The gripper rolls about the arm's last link, and this shaft carries it. Distances are from the link's end face.

Behind the face, two taper roller bearings of 40 mm bore lie at 9 to 28 mm and 58 to 77 mm, set by an M40 × 1.5 lock nut at the back. A lip seal for a 50 mm shaft, 8 mm wide, sits 0.5 mm inside the face, with its lip 6 to 7.5 mm behind the face. The roll motor's 16 mm shaft, with a 5 mm key 45 mm long, enters from behind between 90 and 40 mm.

In front, the gripper's cylinder bolts on at 16 mm. It is 102 mm across, with a 50 mm centring bore and six M8 threads on an 80 mm circle, and its screws can only be put in from behind.

The motor gives 60 N m, 90 at peaks. Worst side load is 1.2 kN, 527 mm ahead of the face. One a robot, 12 a year.

The side load governs. At the front bearing it makes 1,200 × 0.5455 = 655 N m. The shaft there is 40 mm outside and 24 mm inside, which gives about 120 MPa. The motor's key presses with about 140 MPa at 90 N m. Both point to quenched and tempered 42CrMo4, turned from bar in one piece with its flange.

From the back come the M40 thread, a relief groove, the k6 bearing seat, a shoulder at 9 mm and the 50 mm seal surface. The chamfer between these two is only 1 mm long, with its edges rounded to 0.3 mm and polished, so that surface is full size as far back as 7.9 mm and carries the whole of the seal's lip. A 2 mm chamfer would leave up to 0.5 mm of the lip hanging over. The 16 mm keyed bore ends at 40.4 mm; ahead of it a cone opens the bore to 24 mm at 38 mm.

The flange is 102 mm across to match the cylinder, and 14 mm thick. The screw heads sink 8.5 mm into its back, because only 2 mm separates it from the link's face. A short 50 mm pilot centres the cylinder, so the screws only clamp.

CAD program (CadQuery, mm):

```python
"""Spindle."""

import math
import cadquery as cq

CLEAR = {3: 3.4, 4: 4.5, 5: 5.5, 6: 6.6, 8: 9, 10: 11, 12: 13.5}
KEY = {16: (5, 5, 3, 2.3), 20: (6, 6, 3.5, 2.8), 35: (10, 8, 5, 3.3)}
WRIST_BEARING, WRIST_BEARINGS, WRIST_SEAL = (40, 68, 19), (-77, -28), (50, 68, 8)
ROLL_SHAFT = 16
SPINDLE_END = -90
SPINDLE_SEAT = -38
FLANGE_Z, FLANGE_PCD, FLANGE_PILOT, FLANGE_SINK = (2, 16), 80, 50, (14.5, 8.5)
BARREL_D = 102


def tan(angle):
    return math.tan(math.radians(angle))


def keyway(shaft, z0, z1):
    width, _, _, depth = KEY[shaft]
    return cq.Workplane("XY", origin=(0, 0, z0)).box(shaft / 2 + depth, width, z1 - z0, centered=(False, True, False))


r, seal, flange, pilot = WRIST_BEARING[0] / 2, WRIST_SEAL[0] / 2, BARREL_D / 2, FLANGE_PILOT / 2 - 0.02
journal = r + 0.005  # k6
(back, face), shoulder = FLANGE_Z, WRIST_BEARINGS[1] + WRIST_BEARING[2]
relief = WRIST_BEARINGS[0] - 1

spindle = (
    cq.Workplane("XZ")
    .polyline([
        (ROLL_SHAFT / 2, SPINDLE_END), (r - 1.2, SPINDLE_END), (r, SPINDLE_END + 1.2),
        (r, relief), (r - 1.2, relief), (r - 1.2, relief + 3), (journal, relief + 3),
        (journal, shoulder), (seal - 1, shoulder), (seal, shoulder + 1),  # short chamfer, polished: the seal's lip runs just ahead of it
        (seal, back), (flange - 1, back), (flange, back + 1), (flange, face), (pilot, face),
        (pilot, face + 3), (pilot - 1, face + 4), (12, face + 4), (12, SPINDLE_SEAT),
        (ROLL_SHAFT / 2, SPINDLE_SEAT - (12 - ROLL_SHAFT / 2) / tan(59)),
    ])
    .close()
    .revolve(360, (0, 0), (0, 1))
)
spindle = (
    spindle.edges("%CIRCLE")
    .filter(lambda e: e.radius() > seal - 1.5 and shoulder - 0.5 < e.Center().z < shoulder + 1.5)
    .fillet(0.3)
)
spindle = spindle.cut(keyway(ROLL_SHAFT, SPINDLE_END, SPINDLE_SEAT + 1))

bolts = cq.Workplane("XY", origin=(0, 0, back)).polarArray(FLANGE_PCD / 2, 0, 360, 6)
spindle = (
    spindle
    .cut(bolts.circle(CLEAR[8] / 2).extrude(face - back))
    .cut(bolts.circle(FLANGE_SINK[0] / 2).extrude(FLANGE_SINK[1]))
)

result = spindle
```
